- Passes a dial's turning on to a guide bar as a straight feed, in a bench tool grinder. It slides 9 mm each way and must not turn.
- Datum: the housing's outer end face, at mid-travel.
- Housing: iron bore, 25 mm, from the face to 28 mm inside. A guide screw with a 5.5 mm dog stands 20 mm inside, its tip 9.5 mm from the axis.
- Dial nut: steel, M24x1, threaded from 6.5 to 28 mm outside. Between it and the housing is a 25.5 mm clearance hole.
- Bar: a steel journal, 13.96 mm across, rocks 41.5 degrees in the sleeve. Its inner shoulder lies 36.3 mm inside. Its washer, 20 mm across, is sprung against the sleeve's end 28 mm outside.
- Hand feed reaches 200 N. Oil by hand, grinding dust near.
- 1,000 a year.

Steel turns inside this sleeve, on its thread and against its end, so it is made of bronze CuSn12 and needs no bushes. Outside, thread and reamed bore are turned in one chucking, because an error between them would make the bar or the dial nut bind.

The sleeve is 64 mm long: 32 mm of 24.96 mm guide, then 32 mm of M24x1 thread. Fed fully inward, it still has over 14 mm in the housing bore and about 11 mm in the nut. The bar's shoulder and washer stand 64.3 mm apart, so 0.3 mm stays free and the bar can rock.

A slot 5.6 mm wide stops the sleeve from turning. It is 23.5 mm long; less the 5.5 mm dog that leaves exactly 18 mm, so its ends also limit the feed. At 3.5 mm deep it clears the dog's tip by 0.5 mm and leaves 2 mm of wall over the bore.

CAD program (build123d, mm):

```python
"""Feed sleeve, built about z at mid-travel. The housing's outer end face lies at z = 176, and +z points out of the housing."""

from build123d import *

RUN = 0.04
LEAD_IN = 0.5
DOG_D = {8: 5.5}
BAR_D = 25
SLEEVE_GUIDE_X = 156
DOG_SLOT_W = 5.6
DOG_SLOT_DEPTH = 3.5
BAR_FEED = 18
TAIL_D = 14
SLEEVE_X, FEED_THREAD = (140, 172, 204), 24
X = Vector(1, 0, 0)
Z = Vector(0, 0, 1)


def turned(*profile, mode=Mode.ADD):
    """Revolves the outline (radius, z) about z."""
    with BuildSketch(Plane.XZ) as section:
        Polygon(*profile, align=None)
    revolve(section.sketch, Axis.Z, mode=mode)


def ring(outside, bore, z0, z1, edge=0.4):
    """A ring or plug with its outer edges broken."""
    r = outside / 2
    turned((bore / 2, z0), (r - edge, z0), (r, z0 + edge), (r, z1 - edge), (r - edge, z1), (bore / 2, z1))


def bore_through(d, z0, z1, lead=LEAD_IN):
    r = d / 2
    turned((0, z0), (r + lead, z0), (r, z0 + lead), (r, z1 - lead), (r + lead, z1), (0, z1), mode=Mode.SUBTRACT)


def groove(d, depth, z0, z1, flank=0):
    """Round a shaft of diameter d; its side at z1 may slope outward by flank."""
    r = d / 2
    turned((r - depth, z0), (r, z0), (r, z1 + flank), (r - depth, z1), mode=Mode.SUBTRACT)


def relief(d, pitch, shoulder, way):
    """The run-out of an outside thread that lies that way from its shoulder."""
    groove(d, 0.75 * pitch, shoulder, shoulder + way * max(1, 1.5 * pitch), way * 0.75 * pitch)


def slot(width, travel, at, along, into, depth, mode=Mode.SUBTRACT):
    """A round-ended slot, or lug, whose end centres are travel apart."""
    with BuildSketch(Plane(at, x_dir=along, z_dir=into)) as section:
        SlotCenterToCenter(travel, width)
    extrude(section.sketch, depth, mode=mode)


z0, z1, z2 = SLEEVE_X
with BuildPart() as sleeve:
    ring(BAR_D - RUN, 0, z0, z1)
    ring(FEED_THREAD, 0, z1 - 1, z2, 0.8)
    relief(FEED_THREAD, 1, z1, 1)
    bore_through(TAIL_D, z0, z2)
    slot(DOG_SLOT_W, BAR_FEED + DOG_D[8] - DOG_SLOT_W, (BAR_D / 2, 0, SLEEVE_GUIDE_X), Z, -X, DOG_SLOT_DEPTH)

result = sleeve.part
```
